A thumb-worked slider keeps a drone's battery in its tunnel. Datum: the battery's end wall and lid top; x backward, z up, mm.
- The body has a downward edge at z = 6.2, and on its front side a catch face at x = 1.1, which looks forward. The battery enters forward, and the part must then snap in by itself.
- Side guides stand 16.4 apart.
- The tail cap's inner face lies at x = 6.0 in the middle and 5.5 at the guides; its outer face is at x = 7.5. Its roof, from z = 4.3 to 5.8, has a slot for the tooth, 16.4 wide and open forward of x = 1.1.
- The cap's thumb window is 16.4 wide, from z = -13.3 to -8.1, and must limit the travel to 2.2.
- A spring, 5 across, stands at x = 2.8 with its top at z = -16.1. It pushes up with 4 to 5.5 N.
- The battery weighs 0.57 kg; a 15 g shock backward gives 84 N.
- Grit and gloves. 6,000 a year.

The part slides against plastic guides with grit about, so it is moulded in acetal, which runs dry. At 16 mm wide it has 0.2 mm of play on each side.

The tooth rises 1.6 mm above the body's edge. The 2.2 mm travel therefore frees it with 0.6 mm to spare. Its front is a ramp of about 40°, which pushes the slider down as the battery goes home. Behind the tooth, 0.45 mm of play lets it snap up.

The 84 N shock acts 3.75 mm above the middle of the 1.7 mm bar that carries the tooth. Taken by the bar alone, that is 315 N mm or 41 MPa, which acetal bears in a rare shock, but not at a sharp notch. If the inner corner between the tooth's rear face and the bar were sharp, just where this load pulls, the peak there could be twice as high, about 82 MPa, and acetal yields at about 65. That corner therefore has a radius of 0.5 mm. At 0.3 of the bar's thickness, it keeps the peak to about 1.4 times, which is 57 MPa, or 62 MPa with the straight pull of 3 MPa added. It clears the edge of the cap's slot by about 0.2 mm.

A 3 mm thick thumb ledge stands 1 mm out of the cap and meets both ends of the window, so it also sets the travel. The body is a 2.6 mm web with a foot for the spring. The thick head is cored from both sides to avoid sink marks.

The part in build123d (millimetres):

```python
"""Battery latch. A slider with a thumb ledge, and a ramped tooth that catches inside the drone's body.
Here the battery's end wall lies at x = 89 and its lid top at z = 2.1."""

from build123d import *

DRAFT = 1
RIB_DRAFT = 0.6
TAIL_TOP = 8.3
CATCH_X, CATCH_PLAY, CATCH_DEPTH = 90.1, 0.45, 1.6
TOOTH_ROOT_R = 0.5  # behind the tooth, where a shock pulls at the corner
PACK_X = (-62, 89)
PACK_Z = (-38.5, 2.1)
CAP_X = (86.2, 96.5)
LATCH_BACK = 94.4
LATCH_HALF = 8
LATCH_TRAVEL = 2.2
LATCH_FOOT = -14
THUMB_Z = (-9, -6)


def outline(points, radius=0):
    """A closed outline with rounded corners."""
    turn = sum(a[0] * b[1] - a[1] * b[0] for a, b in zip(points, [*points[1:], points[0]]))
    with BuildSketch() as sketch:
        Polygon(*(points if turn > 0 else points[::-1]), align=None)
        if radius:
            fillet(sketch.vertices(), radius)
    return sketch.sketch


def panel(x0, x1, y0, y1, radius=0):
    return outline([(x0, y0), (x1, y0), (x1, y1), (x0, y1)], radius)


def drafted(sketch, z0, z1, angle=DRAFT):
    """The sketch raised or sunk from z0 to z1, narrowing on the way by the draft angle."""
    solids = []
    for face in sketch.faces():
        solid = Solid.extrude(face, (0, 0, abs(z1 - z0)))
        if angle:
            solid = solid.draft([f for f in solid.faces() if abs(f.normal_at().Z) < 0.5], Plane.XY, angle)
        solids.append(Pos(0, 0, z0) * (solid if z1 > z0 else solid.mirror(Plane.XY)))
    return solids[0] if len(solids) == 1 else Compound(solids)


def both_ways(sketch, half, angle=DRAFT):
    """The sketch thickened to both sides of a parting plane, with draft."""
    return drafted(sketch, 0, half, angle) + drafted(sketch, 0, -half, angle)


def across(shape):
    """A shape drawn in side view, turned so that its thickness lies along y."""
    return Plane.XZ.location * shape


front, back, tooth, arm = PACK_X[1] + 0.15, LATCH_BACK, CATCH_X - CATCH_PLAY, PACK_Z[1] + LATCH_TRAVEL + 0.2
side = outline([(front, LATCH_FOOT), (back, LATCH_FOOT), (back, THUMB_Z[0]), (CAP_X[1] + 1, THUMB_Z[0]), (CAP_X[1] + 1, THUMB_Z[1]), (back, THUMB_Z[1]), (back, arm - 1), (back - 2, arm + 1.7), (tooth, arm + 1.7),
                (tooth, TAIL_TOP + CATCH_DEPTH), (tooth - 0.7, TAIL_TOP + CATCH_DEPTH), (tooth - 3.2, TAIL_TOP - 0.5), (tooth - 3.2, arm), (front, arm), (front, 0), (back - 2.6, 0), (back - 2.6, LATCH_FOOT + 2.5), (front, LATCH_FOOT + 2.5)])
with BuildSketch() as profile:
    add(side)
    fillet(profile.vertices().filter_by(lambda v: abs(v.X - tooth) < 0.01 and v.Y < TAIL_TOP), TOOTH_ROOT_R)
with BuildPart() as latch:
    add(across(both_ways(profile.sketch, LATCH_HALF, RIB_DRAFT)))
    for end in (-LATCH_HALF, LATCH_HALF):
        add(across(drafted(panel(front + 1.2, back - 1.7, 1.3, arm, 0.6), end, 0, RIB_DRAFT)), mode=Mode.SUBTRACT)

result = latch.part
```
